Side and belly panels of a towed body, one pair forward of x = 0 and one aft of it, meet at a lengthwise seam, and this piece backs the seam over both pairs, takes the panels' M6 × 10 screws and ties the frame's rings together; ten are needed a year. The panels are 4 mm thick with an inner radius of 246 mm, and their screws stand 3.2° to each side of the seam at x = −884, −450, −16, 16, 522 and 1,024 mm. Seven rings, notched to suit, are welded to it in sea-going service: the end rings are 8 mm thick with outer faces at x = −900 and 1,050, the widest spacing between rings is 505, and hoisting pushes along the piece with about 8 kN.

The screws need thread and the seam needs a backing that follows the hull. A 6 mm strip of 316 gives each M6 × 10 screw about 6 mm of thread behind the 4 mm skin.

Rolling a strip 81 mm wide and 1,942 mm long to a true curve isn't necessary. Two brake bends of 6.4° make three flats that stay within 0.4 mm of the arc. Each bend lies under a row of screws, so the panels are pulled down on the two ridges, at radius 245.8. The 0.2 mm left to the skin is room for paint.

The strip ends halfway through each end ring, which leaves a corner for the weld. Over the widest spacing it would buckle at about 14 kN with hinged ends, against 8 kN. The holes are tapped after welding, so that heat doesn't spoil the threads.

The model, in build123d:

```python
"""Bilge strap."""

import math
from build123d import *

HULL_R = 250
SKIN = 4  # painted 5052 sheet
SKIN_R = HULL_R - SKIN
FRAME_R = SKIN_R - 0.2  # room for the paint
NOSE_X, TAIL_X = 1050, -900
SCREW_CLOCK = 3.2  # skin screws stand so far to each side of a seam
AFT_SCREWS = [-884, -450, -16]
FORE_BILGE_SCREWS = [16, 522, 1024]
RING_T = 8
STRAP_T = 6
STRAP_BEND, FACET = 15, 2 * SCREW_CLOCK  # a bilge strap has three flats, with a bend under each row of screws
BAR_SPAN = (TAIL_X + RING_T / 2, NOSE_X - RING_T / 2)  # straps and rails end halfway through the end rings, for the weld
BAR_L = BAR_SPAN[1] - BAR_SPAN[0]


def sin(degrees):
    return math.sin(math.radians(degrees))


def cos(degrees):
    return math.cos(math.radians(degrees))


def clock_yz(radius, clock):
    return (-radius * sin(clock), radius * cos(clock))


def radial(x, clock, radius):
    """A place on the hull, its z pointing outward."""
    return Rot(clock, 0, 0) * Pos(x, 0, radius)


def folded(points, radius, thickness, plane):
    """The section of a folded sheet, from the corners of its middle line."""
    with BuildSketch(plane) as section:
        with BuildLine():
            FilletPolyline(*points, radius=radius + thickness / 2)
        trace(line_width=thickness)
    return section.sketch


FACET_CLOCKS = [FACET * (k - 1.5) for k in range(4)]  # a bilge strap's edges and bends
FACET_R = FRAME_R - STRAP_T / cos(FACET / 2)  # and its inner corners
BILGE_TAPS = [(x, way * SCREW_CLOCK) for x in AFT_SCREWS + FORE_BILGE_SCREWS for way in (1, -1)]
FACET_MID_R = (FRAME_R + FACET_R) / 2

with BuildPart() as strap:
    extrude(folded([clock_yz(FACET_MID_R, clock) for clock in FACET_CLOCKS], STRAP_BEND, STRAP_T, Plane.YZ.offset(BAR_SPAN[0])), BAR_L, dir=(1, 0, 0))
    with Locations(*[radial(x, clock, FRAME_R) for x, clock in BILGE_TAPS]):
        Hole(6 / 2, 2 * STRAP_T)

result = strap.part
```
